A 7 kg head travels along a bridge on this piece, which joins four guide blocks to two bars that carry the head.

Datum: middle of the plane on top of the blocks; x right, z up, distances forward from that plane. The blocks centre on x ±36, z ±38, each with M4 threads 6 deep on a 26 mm square. From behind come a belt bracket (M4 threads at x ±15, z 16.5) and a switch flag (M3 screws at x −35 and −25, z −6).

A fixed front panel covers z ±56.5. Its lips come back to 11.2 forward and its inner face is at 17. The bars pass above and below it, their rear faces at 10 forward, centred on z ±64, with M5 screws at x ±27 and 4 mm dowels at (14, 64) and (−14, −64).

End buffers reach to x ±320 at z 0, and travel must be ±250. The bit pushes up with 70 N, 125 forward. One per machine, 200 a year.

The head's load has to pass round a fixed panel, so the carriage is a flat 10 mm plate with a tongue above and below. I mill it from 6061-T6.

The body is 140 mm wide: its edges at x ±70 meet the buffers after 250 mm each way. Beyond z ±56.5 it narrows to 88 mm tongues, which end at z ±70 and carry the bars. Its front face stays 1.2 mm behind the panel's lips.

The M4 heads sink 4 mm, flush with the front. That leaves 6 mm under them, so a 10 mm screw takes 4 mm of the block's 6 mm thread.

The thrust makes 70 x 125 = 8,750 N mm, or 115 N on each pair of blocks, 76 mm apart. Two reamed 4 mm holes, one in each tongue, place the bars.

The model, in build123d:

```python
"""Carriage."""

from functools import cache
from math import pi
from build123d import *

def both(size):
    return (-size, size)


BACK = (0, 1, 0)
FRONT = (0, -1, 0)
CUT = Mode.SUBTRACT
CLEAR = {2.5: 2.9, 3: 3.4, 4: 4.5, 5: 5.5, 6: 6.6, 8: 9}
SINK = {3: 6.2, 4: 8, 5: 9.5, 6: 11, 8: 14}
DOWEL = 4
BASE_HALF = 335
BLOCK_Y = 36
BLOCK_SCREW = 13
BELT_PITCH = 3
BELT_BACK = 1.3
PULLEY_TEETH = 20
BRACKET = 8
BRACKET_SCREW = 15
SWITCH_X = 17
FLAG_Y = -30
FLAG_SCREW = (-9, 5)
BUFFER_LENGTH = 15


def pulley_radius(teeth):
    return teeth * BELT_PITCH / (2 * pi) - 0.38


BRACKET_X = -(pulley_radius(PULLEY_TEETH) + BELT_BACK + BRACKET / 2)
SADDLE = 6
FASCIA_HALF = 56.5
X_TRAVEL = 500
X_RAIL_Z = 38
X_BELT_Z = 2
PLATE = 10
CARRIAGE_END = BASE_HALF - BUFFER_LENGTH - X_TRAVEL / 2
BAR, BAR_HALF, BAR_Z, BAR_SCREW, BAR_DOWEL = 12, 44, 64, 27, 14


def outline(corners):
    """A sketch through corners (u, v), or (u, v, radius) where one is rounded."""
    with BuildSketch() as sketch:
        Polygon(*[c[:2] for c in corners], align=None)
        for radius in {c[2] for c in corners if len(c) > 2}:
            spots = [Vector(c[:2]) for c in corners if c[2:] == (radius,)]
            fillet([v for v in sketch.vertices() if any((v.center() - s).length < 1e-6 for s in spots)], radius)
    return sketch.sketch


def mirrored(half):
    """The corners of an outline that is symmetric about u = 0, from those of its right half."""
    return half + [(-c[0], *c[1:]) for c in reversed(half)]


def prism(axis, span, shape, mode=Mode.ADD):
    """Extrudes a sketch or corners over a span of the axis: X takes (y, z), Y takes (x, z), Z takes (x, y)."""
    plane = {"X": Plane.YZ.offset(min(span)), "Y": Plane.XZ.offset(-max(span)), "Z": Plane.XY.offset(min(span))}[axis]
    extrude(plane * (outline(shape) if isinstance(shape, list) else shape), abs(span[1] - span[0]), dir=plane.z_dir, mode=mode)


def pegs(points, way, d, length, mode=Mode.ADD):
    with Locations(*[Plane(p, z_dir=way) for p in points]):
        Cylinder(d / 2, length, align=(Align.CENTER, Align.CENTER, Align.MIN), mode=mode)


def holes(points, way, d, depth):
    pegs(points, way, d, depth, CUT)


def counterbored(points, way, size, depth, sink):
    holes(points, way, CLEAR[size], depth)
    holes(points, way, SINK[size], sink)


def at_y(points, y):
    return [(x, y, z) for x, z in points]


def block_screws(x):
    """The screws of two HGH15 blocks on the rail at x."""
    return [(x + a, y + b) for a in both(BLOCK_SCREW) for y in both(BLOCK_Y) for b in both(BLOCK_SCREW)]


FLAG_SCREWS = [(SWITCH_X + FLAG_SCREW[0], FLAG_Y + y) for y in both(FLAG_SCREW[1])]
CARRIAGE_SCREWS = [(y, x) for z in both(X_RAIL_Z) for x, y in block_screws(z)]
BAR_SCREWS = [(x, z) for x in both(BAR_SCREW) for z in both(BAR_Z)]
BAR_DOWELS = [(BAR_DOWEL, BAR_Z), (-BAR_DOWEL, -BAR_Z)]


@cache
def make_carriage():
    """The origin is in the middle of its rear face."""
    top, shoulder = BAR_Z + BAR / 2, FASCIA_HALF
    with BuildPart() as carriage:
        right = [(BAR_HALF, -top, 2), (BAR_HALF, -shoulder, 7), (CARRIAGE_END, -shoulder, 3), (CARRIAGE_END, shoulder, 3), (BAR_HALF, shoulder, 7), (BAR_HALF, top, 2)]
        prism("Y", (-PLATE, 0), mirrored(right))
        counterbored(at_y(CARRIAGE_SCREWS + [(x, X_BELT_Z - BRACKET_X) for x in both(BRACKET_SCREW)], -PLATE), BACK, 4, PLATE, PLATE - SADDLE)
        holes(at_y([(y, X_BELT_Z - x) for x, y in FLAG_SCREWS], 0), FRONT, 3, PLATE)
        holes(at_y(BAR_SCREWS, 0), FRONT, 5, PLATE)
        holes(at_y(BAR_DOWELS, 0), FRONT, DOWEL, PLATE)
    return carriage.part


result = make_carriage()
```
